- One of two equal halves of the ball on which a control stick tilts. They meet at the ball's equator.
- Datum: ball centre, z along the stick.
- Stick: 3 mm steel shaft, knurled where the ball sits. Ball and shaft must not slip on each other.
- Socket: a spherical cup of 8.62 mm radius from the equator down, and a conical ring between z = 3.3 and 5.1, which comes nearest to the ball's centre, 8.66 mm, at z = 4.0.
- Motion: 9.5° fore and aft and 9.5° sideways, also both at once, many times in each session.
- Load: a centring spring pushes the shaft upward with 5 N when upright and up to 13 N when tilted, plus the user's fingers.
- Greased, indoors.
- Four per product, 200,000 a year.

Smooth tilting under a steady spring load calls for a low-friction plastic, so I choose acetal. Split at the equator, each half draws from a plain mould, and no parting line crosses the sphere.

The radius is 8.5 mm, 0.12 less than the cup's. Each half ends in a flat at z = 5.5, just above the socket ring. At 9.5° the flat's edge dips to about 4.4 on one side, and the ring still bears below it. With both tilts at once, about 13° in all, the edge dips to about 3.9. The ring then loses touch over a short arc and holds the ball with the rest.

The bore grips the knurled shaft over the outer 2.9 mm, at 2.96 mm across. The rest is 3.12 mm, so only that short length has to be pressed along the shaft.

A solid half would shrink unevenly and lose its roundness. A ring-shaped hollow from the equator leaves a shell of 1.7 to 2.0 mm and a roof of 1.7 mm round a 6 mm hub. The gate sits on the flat, off the running surface.

The model, in build123d:

```python
"""Ball half."""

from functools import cache
from math import acos, degrees, radians, sqrt, tan
from build123d import *

CUT = Mode.SUBTRACT
O = (0, 0)
draft = 0.6
pin_fit = 2.96
pin_run_d = 3.12
land = 2.9
ball_r = 8.5
ball_flat = 5.5


def figure(edges):
    face = Face(Wire(edges))
    return Sketch([face if face.normal_at().Z > 0 else -face])


def outline(points, r=0):
    shape = figure(Wire.make_polygon(points).edges())
    return Sketch([shape.face().fillet_2d(r, shape.vertices())]) if r else shape


def taper(length):
    return 2 * abs(length) * tan(radians(draft))


def pegs(places, d, root, tip, mode=Mode.ADD):
    """Drafted round pegs or bosses, d across at the tip."""
    add([Solid.make_cone((d + taper(tip - root)) / 2, d / 2, abs(tip - root), Plane((*p, root), z_dir=(0, 0, 1 if tip > root else -1))) for p in places],
        mode=mode)


def bores(places, d, mouth, floor):
    """Drafted holes, d across at the floor."""
    pegs(places, d, mouth, floor, CUT)


def holes(places, d, z0, z1):
    add([Solid.make_cylinder(d / 2, abs(z1 - z0), Plane((*p, min(z0, z1)))) for p in places], mode=CUT)


def turned(points, mode=Mode.ADD):
    """A profile of (radius, z), turned about Z."""
    revolve((Plane.XZ.location * outline(points)).face(), Axis.Z, mode=mode)


@cache
def make_ball_half():
    with BuildPart() as part:
        Sphere(ball_r, 0, degrees(acos(sqrt(1 - (ball_flat / ball_r) ** 2))), align=(Align.CENTER, Align.CENTER, Align.MIN))
        turned([(3, 0), (ball_r - 1.7, 0), (5.6, ball_flat - 1.7), (3.1, ball_flat - 1.7)], CUT)
        holes([O], pin_fit, ball_flat - land, ball_flat)
        bores([O], pin_run_d, 0, ball_flat - land)
    return part.part


result = make_ball_half()
```
